This plate is the foot of a bench-top screw fastening robot. From its centre, with x across, y along and heights from the bench: the bench offers four M10 threads at (±65, ±115) mm and two 10 mm dowels at (0, ±115). On top stands a hollow column, 120 x 200 mm outside, with M8 threads 24 mm deep in its end at (±47, ±84). An earth wire with an M4 ring terminal must find a place behind the column.

A cabinet hangs beside the column, from x = -60 outward and from y = -100 to 97, with its underside 18 mm above the bench. If the robot's ram hits its buffers, up to 4 kN acts along y for an instant, 450 mm above the bench. The hall is dry, and 300 plates are needed a year.

The plate must spread the column's pull to bolts that lie further out, and stay under 18 mm high. I mill it from S235 plate and nickel it. It measures 155 x 260 x 16 mm, so that the M10 heads stand clear of the column.

The column's screws come from below, since its end is covered. Their heads sink 9 mm, which leaves 7 mm of plate under them, and an M8 x 25 reaches 18 mm into the column.

The buffer stop makes 4 kN x 0.45 m = 1.8 kN m. Over 168 mm that is 10.7 kN on one pair of screws, 31 mm inside the bench bolts. Through the two counterbores 125 mm of width remain, and the bending stress there is about 62 MPa, far below the steel's 235.

The bench dowels have plain holes of 10.1 mm, measured after nickelling. Holes of 10 mm, the dowels' own size, would leave the plate no play to drop over them, and the nickel would narrow them further. A blind M4 thread at (-32, 115) takes the earth terminal.

CAD program (CadQuery, mm):

```python
"""Base plate."""

import cadquery as cq


def four(a, b, b0=0):
    return [(i * a, b0 + j * b) for i in (-1, 1) for j in (-1, 1)]


PITCH = {3: 0.5, 4: 0.7, 5: 0.8, 6: 1, 8: 1.25}
CLEAR = {3: 3.4, 4: 4.5, 5: 5.5, 6: 6.6, 8: 9, 10: 11}
COUNTERBORE = {4: (8, 4.5), 5: (10, 5.5), 6: (11, 6.5), 8: (15, 9)}
BASE_W, BASE_L, BASE_T, BASE_CORNER = 155, 260, 16, 10
BENCH_BOLTS, BENCH_DOWELS = four(65, 115), [(0, -115), (0, 115)]
BASE_EARTH = [(-32, 115)]
COLUMN_PORTS = four(47, 84)


def tap(spots, m, depth):
    """A blind thread, with its core hole three pitches deeper."""
    return spots.cboreHole(m - PITCH[m], m, depth, depth + 3 * PITCH[m])


plate = (
    cq.Workplane("XY")
    .box(BASE_W, BASE_L, BASE_T, centered=(True, True, False))
    .edges("|Z")
    .chamfer(BASE_CORNER)
)
plate = plate.faces(">Z").workplane(origin=(0, 0, BASE_T)).pushPoints(BENCH_BOLTS).hole(CLEAR[10])
plate = (
    plate.faces(">Z")
    .workplane(origin=(0, 0, BASE_T))
    .pushPoints(BENCH_DOWELS)
    .hole(10.1)  # measured after nickelling, to drop over 10 mm dowels
)
plate = (
    plate.faces("<Z")
    .workplane(origin=(0, 0, 0))
    .pushPoints(COLUMN_PORTS)
    .cboreHole(CLEAR[8], *COUNTERBORE[8])
)
plate = tap(plate.faces(">Z").workplane(origin=(0, 0, BASE_T)).pushPoints(BASE_EARTH), 4, 7)

result = plate
```
